A lifting arm turns endlessly on a fixed upright spindle, which this brief covers. Heights are from the top face of the crown plate that it stands on.

- Crown plate: 70 mm bore, eight M10 threads on a 120 mm circle.
- Lower taper roller bearing, 70 mm bore: back of the inner ring at 33 mm. Upper one, 60 mm bore: back at 154 mm, held by a self-locking M60×2 nut 11 mm high. The load goes round relative to the inner rings.
- A seal lip for a 90 mm shaft runs just below the lower bearing.
- A 20 mm friction pad bears at 94 mm; its face is ground to suit.
- A 7 mm mains lead passes up the middle into a 10 mm plastic tube, which stands fixed in the top.
- Bending moment: 3.3 kN m rated, reversed at every slew, 160,000 slews a year; 4.6 kN m at worst.
- Quantity: 120 a year.

Reversed bending at the lower seat decides the material. The 70 mm seat with a 20 mm bore has a section modulus of 33,400 mm³, so 3.3 kN m gives 100 MPa. Quenched and tempered 42CrMo4 with a 1.5 mm fillet stands that for good, by an estimated factor of 1.4.

It is turned from bar in two chuckings, both bearing seats in the second so that they run true, then ground 0.015 mm over size, because the load goes round and would make loose rings creep.

A 150 × 14 mm flange takes eight countersunk M10 screws, pulled by at most 4 × 4.6 × 10⁶ / (8 × 120) = 19 kN each. A 12 mm long pilot centres it in the crown plate. Between the seats a 59 mm waist is the pad's track.

The 20 mm bore narrows to 8.5 mm near the top, where a 9.9 mm seat, 25 mm deep, grips the tube.

CAD program (OpenSCAD, mm):

```openscad
// Spindle. The rated load at full reach bends the lower seat with 100 MPa, reversed at every slew: 1.4 times under the fillet's endurance limit.

$fn = 192;
eps = 0.01;

CLEAR = [[3, 3.4], [4, 4.5], [5, 5.5], [6, 6.6], [8, 9], [10, 11], [12, 13.5], [16, 17.5], [20, 22]];
SUNK = 2.24;  // an ISO 10642 head, in thread diameters
SLIP = 0.02;  // off the pilot's radius, so that it slides into the crown plate
TIGHT = 0.015;  // k5: the load on the shoulder's inner rings goes round with the arm
CROWN_BORE = 70;
TAPER_70_BORE = 70;  // 32014
TAPER_60_BORE = 60;  // 30212
SPINDLE_FLANGE_D = 150;
SPINDLE_FLANGE_T = 14;
SPINDLE_PCD = 120;
SPINDLE_SCREWS = 8;
SPINDLE_PILOT = 12;
SPINDLE_LAND_D = 90;
SPINDLE_ABUTMENT_D = 80;
SPINDLE_WAIST_D = 59;
// the backs of the two inner rings, and the end
SPINDLE_LOW = 33;
SPINDLE_HIGH = 154;
SPINDLE_TOP = 168;
SPINDLE_BORE = 20;
SPINDLE_NECK = 30;
SUPPLY_IN = 25;
SUPPLY_SEAT_D = 9.9;
SUPPLY_WAY_D = 8.5;

// A blind hole down from the origin, with the drill's point.
module drilled(d, depth) {
    rotate_extrude()
        polygon([[0, eps], [d / 2, eps], [d / 2, -depth], [0, -depth - 0.3 * d]]);
}

// The hole for an ISO 10642 screw, down from the origin.
module countersunk(d, through) {
    head = SUNK * d / 2;
    hole = lookup(d, CLEAR) / 2;
    rotate_extrude()
        polygon([
            [0, eps], [head, eps], [head, 0], [hole, hole - head],
            [hole, -through - eps], [0, -through - eps]
        ]);
}

function unit(v) = v / norm(v);

// The arc of radius r that rounds corner p between its neighbours a and b.
function rounded(a, p, b, r) =
    let (
        u = unit(a - p),
        v = unit(b - p),
        half = acos(u * v) / 2,
        centre = p + unit(u + v) * r / sin(half),
        from = p + u * r / tan(half) - centre,
        start = atan2(from[1], from[0]),
        sweep = sign(cross(-u, v)) * (180 - 2 * half),
        steps = max(2, ceil($fn * abs(sweep) / 360))
    )
    [for (k = [0 : steps]) let (t = start + sweep * k / steps) centre + r * [cos(t), sin(t)]];

function xy(c) = [c[0], c[1]];

// An outline from corners [x, y] or [x, y, radius].
function outline(corners) =
    let (n = len(corners))
    [for (i = [0 : n - 1])
        each len(corners[i]) > 2
            ? rounded(xy(corners[(i + n - 1) % n]), xy(corners[i]), xy(corners[(i + 1) % n]), corners[i][2])
            : [corners[i]]];

// A turned piece from its half section, corners [radius, z] or [radius, z, fillet].
module turned(corners) {
    rotate_extrude()
        polygon(outline(corners));
}

pilot = CROWN_BORE / 2 - SLIP;
SPINDLE_LOWER = [
    [pilot - 1, -SPINDLE_PILOT], [pilot, 1 - SPINDLE_PILOT], [pilot, 0], [SPINDLE_FLANGE_D / 2, 0]
];
low = (TAPER_70_BORE + TIGHT) / 2;
high = (TAPER_60_BORE + TIGHT) / 2;
nut = TAPER_60_BORE / 2;
SPINDLE_WAIST = [
    [low, SPINDLE_LOW + 26], [SPINDLE_WAIST_D / 2, SPINDLE_LOW + 42, 20],
    [SPINDLE_WAIST_D / 2, SPINDLE_HIGH - 27], [high, SPINDLE_HIGH - 24]
];
SPINDLE_UPPER = [
    [SPINDLE_FLANGE_D / 2, SPINDLE_FLANGE_T - 1], [SPINDLE_FLANGE_D / 2 - 1, SPINDLE_FLANGE_T],
    [SPINDLE_LAND_D / 2, SPINDLE_FLANGE_T, 1],
    [SPINDLE_LAND_D / 2, SPINDLE_LOW - 4], [SPINDLE_LAND_D / 2 - 1, SPINDLE_LOW - 2],
    [SPINDLE_ABUTMENT_D / 2, SPINDLE_LOW - 2], [SPINDLE_ABUTMENT_D / 2, SPINDLE_LOW],
    [low, SPINDLE_LOW, 1.5], each SPINDLE_WAIST,
    [high, SPINDLE_HIGH - 5], [nut, SPINDLE_HIGH - 4],
    [nut, SPINDLE_TOP - 1.5], [nut - 1.5, SPINDLE_TOP]
];

module spindle() {
    difference() {
        turned([[0, -SPINDLE_PILOT], each SPINDLE_LOWER, each SPINDLE_UPPER, [0, SPINDLE_TOP]]);
        translate([0, 0, -SPINDLE_PILOT])
            rotate([180, 0, 0])
                drilled(SPINDLE_BORE, SPINDLE_PILOT + SPINDLE_TOP - SPINDLE_NECK);  // the mains lead rises here
        cylinder(d = SUPPLY_WAY_D, h = SPINDLE_TOP + eps);
        translate([0, 0, SPINDLE_TOP - SUPPLY_IN])
            cylinder(d = SUPPLY_SEAT_D, h = SUPPLY_IN + eps);
        for (k = [0 : SPINDLE_SCREWS - 1])
            rotate([0, 0, 360 * k / SPINDLE_SCREWS])
                translate([SPINDLE_PCD / 2, 0, SPINDLE_FLANGE_T])
                    countersunk(10, SPINDLE_FLANGE_T);
    }
}

spindle();
```
